Inside the stern of a four-metre uncrewed boat, three thin plastic shells meet: two hull sides on the centreline, and the deck house above them along the sheer. One part must tie these seams together and back two mooring eyes.

Datum is the point where sheer and centreline cross.

- The centre seam runs about 330 mm down to the bottom.
- The hull's stern is flat. Above the sheer the deck house's stern leans 4.5° forward of it.
- Each eye has two M8 legs, 396 mm off the centreline, about 24 and 96 mm below the sheer, with a backing plate of 110 x 40 mm. It pulls 1 kN.
- Straps 60 mm tall, centred on the sheer, come round both corners and end 447 mm from the centreline.
- A flat plywood beam, 15 mm thick, crosses the stern with its top 30 mm above the sheer and needs a seat.

Allow for an elastic bed of 3.5 mm behind the part. Expect bilge damp. Two a year.

A tee follows the job: the arms run along the sheer and back the eyes, and the leg covers the centre seam. It is routed from 18 mm marine plywood and sealed. At two a year that needs no tool, and the hull's stern is flat.

The arms reach 140 mm below the sheer, past the lower eye legs, and 30 mm above it to lap the deck house. The deck house leans toward the board there, so the bed thins from 3.5 mm at the sheer to 3.5 - 30 x tan 4.5° = 1.1 mm at the top edge. That misses the 3.5 mm asked for. From the sheer up, the aft face must be planed to the deck house's slope, 2.4 mm off at the top edge; 18 - 6 - 2.4 = 9.6 mm of wood is left there behind the beam. The leg is 60 mm wide, 30 on each side of the seam. It ends with the flat of the stern, 310 mm below the sheer, and leaves the last 13 mm or so of the seam bare in the shell's rounded inside corner. A fillet of the bed's adhesive must cover the seam there. Under a 1 kN pull the backing plate presses on the wood with 1,000 / (110 x 40) = 0.23 MPa.

The ends of the arms are cut back around the corner straps, with 2 to 4 mm left for adhesive. Along the top of the forward face a rebate, 15 mm high and 6 mm deep, seats the beam.

Two windows of 290 x 90 mm take out about 0.6 kg where there is neither eye nor seam. Their corners, and those between arms and leg, have a 30 mm radius. The eye holes are 9 mm.

The part in FreeCAD (millimetres):

```python
"""Transom doubler."""

import math

import FreeCAD as App
import Part
from FreeCAD import Vector

LENGTH = 4000
WALL = 4.5
EDGE = 18  # radius of every outer edge
FILM = 0.06
BOTTOM_Z = 500  # flat of the bottom
SEAM_Z, SEAM_FALL = 828, 1.3  # the sheer seam at the transom, a lap below the eave, and its fall aft
NET = [  # hull lines at the transom, sheer to keel: depth, half breadth
    (0, 482),
    (88, 478),
    (198, 495),
    (268, 185),
    (333, 30)]
TRANSOM_DRAFT = 1.5
MEDIUM = 15
THICK = 18
RING_R = 30
LAP_W = 60
STRIP_BOND = 2
DOUBLER_DEEP, DOUBLER_LAP, DOUBLER_WINDOW = 140, 890, (185, -65, 290, 90)  # the doubler spreads the pull of the eyes, and laps the sheer seam
HOUSING = 6
INSIDE_R = 4.5
EYE_ROD = 8
EYE_SPAN = 72
EYE_Y = 396
EYE_Z = 768


def sin(angle):
    return math.sin(math.radians(angle))


def cos(angle):
    return math.cos(math.radians(angle))


def tan(angle):
    return math.tan(math.radians(angle))


DROP = (EDGE - WALL - FILM) * tan(TRANSOM_DRAFT)  # the leaning transom sinks as it moves out from the core


def on_transom(depth):
    """The height on the doubler of a hull line `depth` below the seam."""
    return -depth / cos(TRANSOM_DRAFT) - DROP


def bottom_height():
    """Where the flat of the bottom ends the transom."""
    depth = SEAM_Z - BOTTOM_Z - EDGE + EDGE * sin(SEAM_FALL)
    return on_transom(depth / (cos(SEAM_FALL) - tan(TRANSOM_DRAFT) * sin(SEAM_FALL)))


def eye_height():
    """The middle of a transom eye, square through the leaning transom."""
    lean = SEAM_FALL + TRANSOM_DRAFT
    return (EDGE * (1 - cos(TRANSOM_DRAFT)) * tan(lean) - (SEAM_Z - EYE_Z) / cos(lean)
            + EDGE * sin(TRANSOM_DRAFT) - DROP)


def transom_face():
    """The flat of the transom inside the hull: y up, the origin on the seam."""
    sides = []
    for side in (-1, 1):
        curve = Part.BezierCurve()
        curve.setPoles([Vector(side * y, on_transom(depth), 0) for depth, y in NET])
        sides.append(curve)
    port, starboard = sides
    keel = Part.LineSegment(port.getPole(len(NET)), starboard.getPole(len(NET)))
    sheer = Part.LineSegment(starboard.getPole(1), port.getPole(1))
    return Part.Face(Part.Wire([port.toShape(), keel.toShape(), starboard.toShape(), sheer.toShape()]))


def rounded_block(x, y, width, height, radius):
    """A block through the doubler, centred on x, y, with its upright edges rounded."""
    block = Part.makeBox(width, height, THICK, Vector(x - width / 2, y - height / 2, 0))
    upright = [e for e in block.Edges if e.BoundBox.ZLength > THICK / 2]
    return block.makeFillet(radius, upright)


def doubler_plate():
    """A tee: its arms back the eyes and lap the sheer seam, its leg laps the centre seam."""
    bottom = bottom_height()
    arms = Part.makeBox(LENGTH, DOUBLER_DEEP, THICK, Vector(-LENGTH / 2, -DOUBLER_DEEP, 0))
    leg = Part.makeBox(LAP_W, -bottom, THICK, Vector(-LAP_W / 2, bottom, 0))
    tee = arms.fuse(leg).removeSplitter()
    corners = [e for e in tee.Edges
               if e.BoundBox.ZLength > THICK / 2
               and abs(e.CenterOfMass.x) < LAP_W
               and abs(e.CenterOfMass.y + DOUBLER_DEEP) < 1]
    tee = tee.makeFillet(RING_R, corners)
    tee = tee.common(transom_face().extrude(Vector(0, 0, THICK)))
    lap = Part.makeBox(DOUBLER_LAP, LAP_W, THICK, Vector(-DOUBLER_LAP / 2, -LAP_W / 2, 0))
    tee = tee.fuse(lap).removeSplitter()

    middle, height, *size = DOUBLER_WINDOW
    cuts = []
    for side in (-1, 1):
        # the sheer strips come round the quarters
        cuts.append(rounded_block(side * (DOUBLER_LAP + LAP_W) / 2, -STRIP_BOND,
                                  LAP_W, LAP_W + 2 * STRIP_BOND, INSIDE_R))
        cuts.append(rounded_block(side * middle, height, *size, RING_R))
        for end in (-1, 1):
            leg_y = eye_height() + end * EYE_SPAN / 2
            cuts.append(Part.makeCylinder((EYE_ROD + 1) / 2, THICK, Vector(side * EYE_Y, leg_y, 0)))
    for tool in cuts:
        tee = tee.cut(tool)
    return tee


# rebate for the beam
rebate = Part.makeBox(LENGTH, MEDIUM, HOUSING, Vector(-LENGTH / 2, LAP_W / 2 - MEDIUM, THICK - HOUSING))
doubler = doubler_plate().cut(rebate).removeSplitter()

result = doubler
Part.show(result)
```
